A machine frame is welded from square steel tube, and eight of its tube ends face outward. Dust and spray water must not get in, because rust inside can't be seen or painted.

Requirements for the closing piece:
- tube: 140 x 140 mm outside, 6 mm wall, outer corners of 12 mm radius, sawn square;
- tight all round for the life of the frame;
- no edge standing out beyond the tube's sides, since people walk past;
- it may lengthen the tube by up to 8 mm;
- foot plates, legs and the top plate lie flat on the tubes' upper and lower sides, right out to the cap's outer face, and at six of the ends a leg's outer wall bears on the cap's edge, and a cross tube butts against the inner side just as far out;
- no load but a knock from a pallet truck and that leg's share of the machine's 3.7 t and of the arm's tilting moment, 16 kN m at the peak of its shoulder drive;
- 320 a year.

This is a flat plate, cut by laser from 5 mm S235 and welded on all round. At 320 a year a bought plastic plug would also be cheap, but it can work loose and isn't tight against spray.

The outline copies the tube: 140 mm square with 12 mm corner radii. The plate stands out nowhere, and the weld runs round the joint without a step at the corners. Its bead does stand out, so it is ground flush. Both are done before the tube goes into the frame, where foot plates, legs, cross tubes and top plate cover part of the joint. The thickness is close to the tube's 6 mm wall, so both edges melt evenly, and it uses 5 of the 8 mm allowed. A leg's wall bears on the straight part of an edge, 116 x 5 mm: even the machine's whole weight of 36 kN, with 15 kN more from the arm's 16 kN m over the 1.06 m between two legs, would press it with only 88 N/mm², against a yield strength of 235. Plate and tube are the same steel and take the same paint. It has no holes, as any hole would let water in.

The model, in OpenSCAD:

```openscad
// Tube cap.

$fn = 96;

TUBE = 140;
TUBE_WALL = 6;
CAP_T = 5;

module oblong(w, h, r) {
    offset(r = r)
        square([w - 2 * r, h - 2 * r], center = true);
}

// A laser-cut plate from z = 0 up.
linear_extrude(height = CAP_T)
    oblong(TUBE, TUBE, 2 * TUBE_WALL);
```
